After each turn of a door key, this spring brings the lock back to the middle from 50° either way. It surrounds a 9.4 mm shaft in a space 5.6 mm long. A fixed tongue, between 7.0 and 7.95 mm from the shaft's axis, and a finger that turns with the key, from 8.15 mm outward, both span the same 24° at rest; the turning bore beyond them has a radius of 9.6 mm. It should give at least 30 N mm at the middle, so that the lock finds its centre, and no more than 90 N mm at full turn. Grease, damp and salt, −30 to +70 °C, 20,000 operations. Quantity: 100,000 a year.

One coil can serve both directions if its legs pinch tongue and finger together. Whichever way the finger goes, it takes one leg along, the tongue holds the other, and the coil tightens.

Damp and salt call for stainless 301 spring wire. At 0.9 mm wire, 11 mm mean diameter and 4 turns, the rate is 190,000 × 0.9⁴ / (64 × 11 × 4) = 44 N mm per radian. Wound 45° when fitted, it gives 35 N mm at the middle and 73 N mm at full turn. The stress is then 32 × 73 / (π × 0.9³) = about 1,020 MPa.

The inside is 10.1 mm at rest and shrinks to about 9.7 mm when wound, still clear of the shaft. The coil is 4.9 mm long.

The legs bend outward at 1.2 mm radius and run straight to 9.26 mm from the axis. That laps the finger by 1.1 mm and stays clear of the bore.

CAD program (FreeCAD, mm):

```python
"""Return spring, drawn as it sits in the lock at rest, already wound up 45°.

Coil it 45° short of this, to 3.9 turns at 11.35 mm mean diameter.
"""

from math import asin, cos, degrees, radians, sin
import FreeCAD as App
import Part
from FreeCAD import Vector

FINGER_ARC = 24
COIL_D = 11
COIL_WIRE = 0.9
COIL_PITCH = 1
COIL_TURNS = 4
COIL_BEND = 1.2
COIL_LEG = 2.6


def polar(r, angle):
    return Vector(r * cos(radians(angle)), r * sin(radians(angle)), 0)


def tangent_arc(start, tangent, end):
    """Arc from start to end that leaves start along the unit vector tangent."""
    chord = end - start
    length = chord.Length
    middle = start + (tangent * length + chord) * (
        length / (2 * (length + tangent.dot(chord)))
    )
    return Part.Arc(start, middle, end).toShape()


def return_spring_path():
    """The legs cross over and pinch the tongue and the finger, which lie on +x."""
    r = COIL_D / 2
    inset = degrees(asin((COIL_BEND - COIL_WIRE / 2) / (r + COIL_BEND)))
    half = FINGER_ARC / 2 - inset
    helix = Part.makeHelix(COIL_PITCH, COIL_PITCH * (COIL_TURNS + half / 180), r)
    coil = helix.rotated(Vector(0, 0, 0), Vector(0, 0, 1), -half).Edges[0]
    edges = [coil]
    for start, tangent, side in (
        (coil.firstVertex().Point, coil.tangentAt(coil.FirstParameter), -1),
        (coil.lastVertex().Point, coil.tangentAt(coil.LastParameter), 1),
    ):
        centre = start + polar(COIL_BEND, side * half)
        end = centre + polar(COIL_BEND, side * (FINGER_ARC / 2 + 90))
        bend = tangent_arc(start, tangent * side, end)
        along = bend.tangentAt(bend.LastParameter)
        tip = end + along * COIL_LEG
        if side < 0:
            leg = Part.LineSegment(tip, end).toShape()
            edges = [leg, tangent_arc(end, along * -1, start)] + edges
        else:
            edges += [bend, Part.LineSegment(end, tip).toShape()]
    return edges


path = return_spring_path()
d = COIL_WIRE

leg = path[0]
profile = Part.Wire(
    Part.makeCircle(
        d / 2, leg.valueAt(leg.FirstParameter), leg.tangentAt(leg.FirstParameter)
    )
)
result = Part.Wire(path).makePipeShell([profile], True, False)
Part.show(result)
```
